Each hinge of a cabinet door needs a reinforcement inside the door's 1.5 mm steel skin; with two hinges to a door and 30 machines a year, that makes 60 pieces. The hinge leaf, 65 mm high and 6 mm thick, lies on the outside and takes two M5 x 14 countersunk screws, 36 mm apart in a vertical line; from the middle between them, the bend of the door's edge begins 14 mm towards the hinge side and 95 mm towards the nearer end, and 18 mm is free behind the skin. The finished door weighs about 7.5 kg, swings through 180° indoors and hangs on hinges 490 mm apart with its middle 314 mm from their pins, so the upper hinge is pulled with 74 N x 314 / 490 = 47 N.

The skin alone would give an M5 screw less than two turns of thread, and the hinge would pull on a small patch of thin sheet. A flat plate behind it solves both. It is laser-cut from 5 mm S235, which welds readily to the door, and is powder-coated with it.

- **Thread:** two tapped M5 holes, 36 mm apart, have 5 / 0.8 = 6 turns. The screws reach 14 - 6 - 1.5 = 6.5 mm past the skin, so they fill the thread, and no loose nuts are needed inside the door.
- **Outline:** 100 x 180 mm spreads the hinge's pull well beyond its 65 mm leaf. The holes lie 12 mm from one long edge, which leaves 2 mm to the door's bend, and the other 88 mm reach into the skin. At the ends 5 mm stay free.
- **Corners:** rounded to 10 mm.

The part in CadQuery (millimetres):

```python
"""Door doubler. Lies behind a hinge, is tapped for its screws and spreads its load over the door's skin."""

import cadquery as cq

SIDES = (-1, 1)
BUTT_HOLES = 36
DOUBLER_W, DOUBLER_H, DOUBLER_T, DOUBLER_EDGE = 100, 180, 5, 12


result = (
    cq.Workplane("XY", origin=(DOUBLER_W / 2 - DOUBLER_EDGE, 0, -DOUBLER_T))
    .rect(DOUBLER_W, DOUBLER_H)
    .extrude(DOUBLER_T)
    .edges("|Z")
    .fillet(2 * DOUBLER_T)
    .copyWorkplane(cq.Workplane("XY"))
    .pushPoints([(0, side * BUTT_HOLES / 2) for side in SIDES])
    .circle(5 / 2)
    .cutThruAll()
)
```
